- When a drone's arms are folded for transport, this piece holds the neighbouring arm's tube. In flight it is parked along its own arm.
- Turns on a vertical M3 screw through a lug 26 mm high. Datum: the screw's axis at the lug's mid-height.
- The lug has two parallel flat stops, which end the swing at 0 and 143 degrees. One lies 4.5 mm from the axis, beside the parked piece. The other lies 0.15 mm from it, on the far side of the screw, and reaches 8.4 mm out. The lug's round is 5.5 mm in radius.
- Swung out, it meets a horizontal 30 mm carbon tube whose centre is 52.6 mm from the axis, at mid-height. The tube arrives sideways, from the end away from the screw.
- Parked, it has 10.8 mm from the axis to the arm's screw heads.
- Holds against the folded arm's 11 N when the craft is tipped; released by hand, every working day.
- Dust and pesticide. 3,600 a year.

A snap jaw needs no second hand and no loose pin. I mould it in PA6-GF30 as a fork. Its back straddles the lug with a 26.3 mm slot, and it is 9 mm thick, so its flank lies on the first stop when parked. The slot's floor is 6 mm from the axis, and its corner meets the second stop at 143 degrees.

The lower jaw is stiff and carries the tube. Only the upper one springs: a 2 mm slot cuts it free from the body and leaves it 4.4 mm thick at its root. The seat is 30.4 mm across and a 2 mm barb narrows the mouth to 28.4 mm, so the tube lifts the jaw 1.6 mm on its way in. I estimate a strain of 0.8 % and a release force near 30 N, almost three times the 11 N load; both are to be tested.

Pockets 3 mm deep on each side leave a 3 mm web and ribs, so the moulding cools evenly. It is shaped for an open-and-shut mould that parts at mid-thickness, and the 3.2 mm pivot is drilled in a jig. Straight walls would drag on the steel as the mould opens, so those of the outline, seat, slots and pockets have 0.5 degrees of draft: towards the flanks the outline narrows, and the seat, slots and pockets widen. That moves no wall by more than 0.04 mm; the sizes above are those at mid-thickness.

CAD program (CadQuery, mm):

```python
"""Stowage clip."""

import cadquery as cq

CLIP_T = 9
CLIP_LUG = 13
CLIP_TOP = 19
CLIP_JAW, JAW_ROOT, CLIP_BARB = 52.6, 29, 2  # from the pivot: the centre of the neighbour's folded tube, and where the upper jaw springs
JAW_SLOT = (9.1, 11.1)  # frees the upper jaw, and leaves it 4.4 thick at its root
TUBE_D = 30
DRAFT = 0.0087  # 0.5 degrees: how far a wall leans in each millimetre of the mould's opening

CLIP_HOLE_D = 3.2
CLIP_BACK = [(5, CLIP_TOP), (-5.5, CLIP_TOP), (-21, 15.5), (-35, 15.5)]  # its end is then cut round, 4.5 from the pivot
SPRUNG_JAW, FIXED_JAW = [(-CLIP_JAW, 18), (-60, 16.9), (-70, 18.4)], [(-47, 19), (-58, 19), (-70, 18.5)]


# Pockets in each flank, their corners anticlockwise
POCKET_DEPTH = 3
POCKETS = [*[[(x + a * 3.6, z + b * 3.9) for a, b in ((1, 1), (-1, 1), (-1, -1), (1, -1))] for x in (-20.5, -11.7) for z in (-9.4, 0, 9.4)],
           [(-26, 7.3), (-36.6, 7.3), (-35.4, 1), (-26, 1)],
           [(-26, -0.8), (-35.2, -0.8), (-37.2, -8.6), (-42, -14.6), (-33, -13.4), (-26, -13.4)]]


def grown(corners, by):
    """The corners of an anticlockwise polygon after each side has moved out."""
    points = [cq.Vector(*p) for p in corners]
    sides = [(b - a).normalized() for a, b in zip(points, points[1:] + points[:1])]
    return [(p + (a - b) * (by / a.cross(b).z)).toTuple()[:2] for p, a, b in zip(points, sides[-1:] + sides[:-1], sides)]


def closed(points):
    return [*points, points[0]]


def clip_side(y):
    """The section at y from the parting: towards the flanks the outline narrows, and the seat and slots widen."""
    lean = DRAFT * abs(y)
    jaw = TUBE_D / 2 + 0.2 + lean
    back = [*CLIP_BACK, *SPRUNG_JAW, *[(x, -z) for x, z in reversed(CLIP_BACK + FIXED_JAW)]]
    mouth = [(0, jaw - CLIP_BARB), (-8.5, jaw - CLIP_BARB), (-20, jaw + 1.5), (-20, -jaw - 1.5), (-10, -jaw), (0, -jaw)]
    slot = [*[(-JAW_ROOT, z) for z in JAW_SLOT], (-35, JAW_SLOT[1]), (-46, 13), (-46, JAW_SLOT[0])]
    return (
        cq.Sketch()
        .polygon(closed(grown(back, -lean)))
        .vertices(cq.selectors.BoxSelector((-65, -30, -1), (-5, 30, 1)))
        .fillet(14)
        .reset()
        .push([(-CLIP_JAW, 0)])
        .circle(jaw, mode="s")
        .polygon(closed(mouth), mode="s")
        .reset()
        .rect(12 + 2 * lean, 2 * CLIP_LUG + 0.3 + 2 * lean, mode="s")
        .polygon(closed(grown(slot, lean)), mode="s")
        .clean()
        .vertices(cq.selectors.BoxSelector((-JAW_ROOT - 0.1, 5, -1), (-JAW_ROOT + 0.1, 14, 1)))
        .fillet(0.9 + lean)
        .reset()
    )


def stowage_clip_moulding():
    """A fork that swings out of the hinge; its upper jaw snaps over the neighbour's folded tube."""
    sections = [clip_side(y).moved(cq.Location(cq.Vector(0, 0, y))) for y in (-CLIP_T / 2, 0, CLIP_T / 2)]
    clip = cq.Workplane("XZ").placeSketch(*sections).loft(ruled=True)

    round_end = (
        cq.Workplane("XY")
        .moveTo(-80, -CLIP_T / 2)
        .lineTo(0, -CLIP_T / 2)
        .threePointArc((CLIP_T / 2, 0), (0, CLIP_T / 2))
        .lineTo(-80, CLIP_T / 2)
        .close()
        .extrude(30, both=True)
    )
    clip = clip.intersect(round_end)

    for y in (1, -1):
        for pocket in POCKETS:
            clip = clip.cut(
                cq.Workplane("XZ")
                .workplane(offset=y * CLIP_T / 2)
                .polyline(pocket)
                .close()
                .workplane(offset=-y * POCKET_DEPTH)
                .polyline(grown(pocket, -DRAFT * POCKET_DEPTH))
                .close()
                .loft(ruled=True)
            )
    return clip


pivot_hole = cq.Workplane("XY").circle(CLIP_HOLE_D / 2).extrude(CLIP_TOP + 1, both=True)

result = stowage_clip_moulding().cut(pivot_hole)
```
